An outdoor car socket needs a cover that one gloved finger opens with 10 N or less. Measure from the socket's axis and rim plane. The cover turns on a 6 mm pin, 63 mm up and 2 mm forward, between cheeks 28 mm apart, in a 76 mm half-round opening. It stops at 115 degrees on a frame edge 7.5 mm above the pin's axis and 5.4 mm in front of it. On the pin rides a closing spring, 9.7 mm across and 21.2 mm long, with a 1.3 mm leg to hold, which runs 16 mm down, 10 mm left of centre and 4.2 mm behind the pin's axis; it gives 71 Nmm shut and 208 Nmm open. A frame edge for latching lies 34.4 mm down and 4.5 mm behind the rim, reached through a 7 x 3 mm slot, with 2.5 mm free behind it. The cover carries a rubber ring, foot 49 mm inside, 2.4 mm wide and 2.2 mm high, its base 3.5 mm forward, to be squeezed by a quarter. The frame is polycarbonate. Its face is level with the rim, but sunk 4 mm under the cover's arm, and at least 5.5 mm from 20 mm below the pin to 4.8 mm above it. 20,000 yearly, -30 to +50 °C.

A flexing catch and cold-weather slams call for a tough plastic, so the flap is moulded in polycarbonate.

The disc is 75 mm across and leaves 0.5 mm to the opening. A tab, 22 mm wide, reaches 43.5 mm below the axis, 106.5 mm from the pin, so the open spring pulls with only 208 / 106.5 = 2 N.

The arm is 27.2 mm wide and hollow, with about 1 mm of end room for the spring, which lengthens as it winds. A closed eye holds the spring's leg. The arm's front lies 4.5 mm in front of the pin's axis; that face meets the frame's edge at 115 degrees.

The catch is a tongue 5 mm wide and 0.8 mm thick, whose barb overlaps the frame's edge by 0.6 mm. Bending it aside takes about 2.3 N (3EIδ/L³, 7.3 mm free). The release ramp stands 42 degrees to the pull, and polycarbonate rubs on polycarbonate at about 0.5, so the barb lets go at 2.3 x (0.9 + 0.5) / (1 - 0.9 x 0.5) = 6 N. With the spring, that is (6 x 97.4 + 71) / 106.5 = 6 N at the tab, to be tested. A tongue 1.1 mm thick would be (1.1 / 0.8)³ = 2.6 times as stiff and need about 14 N at the tab, 4 N too much.

Two ring walls form a 1.8 mm groove for the rubber foot. Two ribs, 0.2 mm off the frame, take slams.

The model, in build123d:

```python
"""Flap. The origin is on the socket's axis, 34 mm behind the rim plane; y is up and z forward."""

from math import radians, tan
from build123d import *

RIB = 1.4
RIM = 34
SEAT = 23
FLAP_R, FLAP_TOP, FLAP_WALL, TAB_W, TAB_REACH = 37.5, 41, 3.5, 22, 43.5
HINGE_Y = 63
HINGE_Z = 36
BARREL_R = 7
ARM_W = 27.2
ARM_TOP = 40.5
HOOD_W = 34.4
HOOD_END = 73.7
FRAME_TOP = 30
HINGE_PIN = 6
SPIGOT_R = 25
ARM_WALL, ARM_ROOT, ARM_FOOT = 2.5, 27.5, FRAME_TOP + 0.5  # the arm's flanks run on under the disc
SPRING_WIRE = 1.3
SPRING_R = 4.2
EYE_Y, EYE_Z, EYE = HINGE_Y - 13, HINGE_Z - SPRING_R - SPRING_WIRE / 2, (2.5, 6, 5)  # holds the flap's leg on all sides
LIP_GROOVE = 1.8
LIP_FOOT = RIM + 1.3
CATCH_Y, CATCH_Z, CATCH_W, CATCH_T, BARB = -34.4, 29.5, 5, 0.8, 0.6  # the frame's edge that the flap snaps under
FLAP_STOPS = [(-12, -31.5), (12, -31.5)]  # take a slam
FLIP = Rot(180, 0, 0)
ON_BASE = (Align.CENTER, Align.CENTER, Align.MIN)
CUT = Mode.SUBTRACT


def level(z):
    return Plane.XY.offset(z)


def post(spots, d, root, tip, draft=0.0, mode=Mode.ADD):
    """Round posts along z, d across at the tip and wider toward the root."""
    h = abs(tip - root)
    with Locations(*spots), Locations(Pos(0, 0, root) * (FLIP if tip < root else Pos())):
        if draft:
            Cone(d / 2 + h * tan(radians(draft)), d / 2, h, align=ON_BASE, mode=mode)
        else:
            Cylinder(d / 2, h, align=ON_BASE, mode=mode)


def bore(spots, d, mouth, floor, draft=0.0):
    post(spots, d, mouth, floor, draft, CUT)


def drafted(sketch, tip, draft, mode=Mode.ADD):
    """A level sketch extruded up or down to z = tip, narrowing by the draft."""
    for face in sketch.faces():
        root = face.center().Z
        prism = extrude(face, abs(tip - root), taper=draft, mode=Mode.PRIVATE)
        add(prism if tip > root else prism.mirror(level(root)), mode=mode)


def block(at, size, root, tip, draft=0.5, mode=Mode.ADD):
    """A rib or pad along z, of this size at the tip and wider toward the root."""
    grow = 2 * abs(tip - root) * tan(radians(draft))
    with BuildSketch(level(root)) as foot, Locations(at):
        Rectangle(size[0] + grow, size[1] + grow)
    drafted(foot.sketch, tip, draft, mode)


def make_ring(d, hole, z0, z1):
    with BuildPart() as ring:
        post([(0, 0)], d, z0, z1)
        if hole:
            bore([(0, 0)], hole, z0, z1)
    return ring.part


def hinge_hole(d):
    with Locations((0, HINGE_Y, HINGE_Z)):
        Cylinder(d / 2, 2 * HOOD_W, rotation=(0, 90, 0), mode=CUT)


inside, room, keel = FLAP_TOP - FLAP_WALL, ARM_W - 2 * ARM_WALL, EYE_Z - 1.8
with BuildPart() as flap:
    post([(0, 0)], 2 * FLAP_R - 0.2, HINGE_Z, FLAP_TOP, 1)
    fillet(flap.edges().sort_by(Axis.Z)[-1], 1.5)
    with BuildPart() as tab:
        with BuildSketch(level(HINGE_Z)) as shape:
            with Locations((0, 5 - TAB_REACH)):
                Trapezoid(TAB_W, 10, 80, rotation=180)
            fillet(shape.vertices().group_by(Axis.Y)[0], 4.5)
        extrude(amount=ARM_WALL)
        fillet(tab.edges().group_by(Axis.Z)[-1], 1)
    bore([(0, 0)], 2 * FLAP_R - 4.2, HINGE_Z, inside, 1)
    with BuildSketch(Plane.YZ) as arm:
        with Locations((HINGE_Y, HINGE_Z)):
            Circle(BARREL_R)
        Polygon((ARM_ROOT, HINGE_Z), (ARM_ROOT + 2.5, ARM_FOOT), (HINGE_Y - 19, ARM_FOOT), (HINGE_Y - 17, keel),
                (HINGE_Y, keel), (HINGE_Y, ARM_TOP), (ARM_ROOT, ARM_TOP), align=None)
        fillet(arm.vertices().sort_by_distance((HINGE_Y - BARREL_R, ARM_TOP))[0], 5)
    extrude(amount=ARM_W / 2, both=True)
    with BuildPart(mode=CUT):  # room for the spring, which rides on the pin
        with BuildSketch(Plane.YZ):
            with Locations((HINGE_Y, HINGE_Z)):
                Circle(BARREL_R - RIB)
            Polygon((ARM_ROOT - 1, SEAT), (HOOD_END, SEAT), (HOOD_END, HINGE_Z + 0.5), (HINGE_Y, HINGE_Z + 0.5),
                    (HINGE_Y, inside), (ARM_ROOT - 1, inside), align=None)
        extrude(amount=ARM_W / 2, both=True)
        block((0, HINGE_Y), (room, 2 * HINGE_Y), SEAT, inside + 5, 0.6, Mode.INTERSECT)
    block((EYE[0] / 2 + 0.5 - room / 2, EYE_Y), (EYE[0] + 2, EYE[1]), ARM_TOP - 1, keel)  # eye for the spring's leg
    with Locations(((EYE[0] - room) / 2, EYE_Y, EYE_Z)):
        Box(EYE[0], EYE[1] + 2, EYE[2], align=ON_BASE, mode=CUT)
    for r in (SPIGOT_R, SPIGOT_R + LIP_GROOVE + RIB):  # walls of the groove that grips the seal
        add(make_ring(2 * r, 2 * (r - RIB), inside, LIP_FOOT))
    face, tip = CATCH_Y + 0.2, CATCH_Z - 2.1
    with BuildSketch(Plane.YZ):  # catch, ramped both ways: about 6 N at the tab opens it
        Polygon((face + CATCH_T + 0.1, inside), (1.5 - FLAP_R, inside), (1.5 - FLAP_R, HINGE_Z), (face, HINGE_Z), (face, CATCH_Z + 0.2),
                (CATCH_Y - BARB, CATCH_Z - 0.7), (CATCH_Y - BARB, CATCH_Z - 0.9), (face, tip), (face + CATCH_T - 0.1, tip), align=None)
    extrude(amount=CATCH_W / 2, both=True)
    for spot in FLAP_STOPS:
        block(spot, (RIB, 4), inside, RIM + 0.2, 1)
    hinge_hole(HINGE_PIN + 0.25)

result = flap.part
```
